In a laser scanner each of the two mirror motors, 16 mm in diameter, lies in a half-round seat that is open at the motor's axis, and we need the half that closes it: one design for both, 2,000 a year. The seat's face is 14 mm long, and 30 mm wide at one motor and 68 mm at the other; a wall rises at one end of it, and it has two M3 threads, 6.5 mm deep, 11.5 mm either side of the axis, for screws 16 mm long. The motor reacts with up to 0.007 N·m and must not creep, yet a fitter has to be able to loosen it, turn it to centre the marking field and tighten it again.

To grip, the clamp must close on the motor before it meets the seat. Its flat face therefore starts 0.5 mm above the motor's axis, while its 16 mm bore is centred on that axis. Slackening the two screws frees the motor for turning.

Little grip is needed: 0.007 N·m at a radius of 8 mm is 0.9 N of friction, far less than two M3 screws give.

The block is 30 mm wide and its top is 11.5 mm above the axis, which leaves 3.5 mm over the motor. A 16 mm screw then reaches 16 − 11.5 = 4.5 mm past the axis into the seat's thread, short of its end. The 3.4 mm screw holes keep 1.8 mm of metal on either side.

It is 13.6 mm long, 0.2 mm short of the seat at each end, so it does not rub on the wall there. I mill it from 6061-T6, then tumble and anodise it.

CAD program (CadQuery, mm):

```python
"""Galvo clamp, about the motor's axis, which lies along z; up from the seat is +x."""

import cadquery as cq

CLEAR = {1.6: 1.8, 2: 2.4, 2.5: 2.9, 3: 3.4, 4: 4.5, 5: 5.5}  # ISO 273 medium
CLAMP_W, CLAMP_L, CLAMP_H, CLAMP_GAP, CLAMP_PITCH = 30, 14, 11.5, 0.5, 23
GALVO_D = 16

result = (
    cq.Workplane("XY")
    .box(CLAMP_H - CLAMP_GAP, CLAMP_W, CLAMP_L - 0.4, centered=(False, True, True))
    .translate((CLAMP_GAP, 0, 0))
    .cut(cq.Workplane("XY").circle(GALVO_D / 2).extrude(CLAMP_L, both=True))
    .cut(
        cq.Workplane("YZ")
        .rarray(CLAMP_PITCH, 1, 2, 1)
        .circle(CLEAR[3] / 2)
        .extrude(CLAMP_H)
    )
)
```
